Hold a 7-inch touch display, 190 × 140 mm and 0.9 kg, beside a post on a driverless stacker. The display's back has M4 threads on a 75 mm square, and its middle sits 147 mm from the post's flat side. The post offers two M6 threads, 60 mm apart, in that side, level with the display's middle and 30 mm behind its back. People jab at the screen, so allow 100 N in the middle without an unpleasant wobble. The yearly number is 150.

Two flat faces at a right angle are all that is asked, so this is one 4 mm sheet of S355, laser-cut and bent once. The long leg lies on the display's back, 100 mm wide, and ends 12.5 mm past the middle of the far screws. The short leg goes back 48 mm along the post, 18 mm past the middle of the M6 holes.

A 100 N push at 147 mm gives 14.7 N·m at the bend. Over 100 × 4² / 6 = 267 mm³ that is 55 MPa. With both legs bending, the middle of the screen moves about 100 × 147² × (147 / 3 + 30) / (210,000 × 533) = 1.5 mm. At 3 mm thickness it would move 3.6 mm, which a finger notices.

The holes are plain clearance holes, 4.5 and 6.6 mm, and the inner bend radius equals the sheet's thickness. Any tilt of the screen comes from where the post's threads are set.

The part in OpenSCAD (millimetres):

```openscad
// Display arm.

$fn = 96;
eps = 0.01;

SIDES = [-1, 1];
CLEAR_4 = 4.5;  // clearance holes
CLEAR_6 = 6.6;
POST_X = 375;
POST_W = 50;
DISPLAY_AT = [-203, 22, 1678];
VESA = 75;
BRACKET_T = 4;

width = 100;
front = 50;
drop = 48;
DISPLAY_ARM_SCREWS = [for (s = SIDES) [-POST_X + POST_W / 2 - DISPLAY_AT[0], s * 30, -30]];


function arc(centre, r, from, to) =
    let (n = ceil($fn / 4))
    [for (i = [0:n]) let (a = from + (to - from) * i / n) centre + r * [cos(a), sin(a)]];


// The section of a sheet t thick, bent down at x; r is the inner radius.
module bent(x, t, r) {
    centre = [x + t + r, -t - r];
    polygon(concat(
        [[front, 0]],
        arc(centre, r + t, 90, 180),
        [[x, -drop], [x + t, -drop]],
        arc(centre, r, 180, 90),
        [[front, -t]]
    ));
}


// Drawn on the display's back; the holes are VESA 75.
module display_arm() {
    x = DISPLAY_ARM_SCREWS[0][0];
    difference() {
        rotate([90, 0, 0])
            linear_extrude(width, center = true)
                bent(x, BRACKET_T, BRACKET_T);

        for (sx = SIDES, sy = SIDES)
            translate([sx * VESA / 2, sy * VESA / 2, -BRACKET_T - eps])
                cylinder(d = CLEAR_4, h = BRACKET_T + 2 * eps);

        for (p = DISPLAY_ARM_SCREWS)
            translate(p - [eps, 0, 0])
                rotate([0, 90, 0])
                    cylinder(d = CLEAR_6, h = BRACKET_T + 2 * eps);
    }
}


display_arm();
```
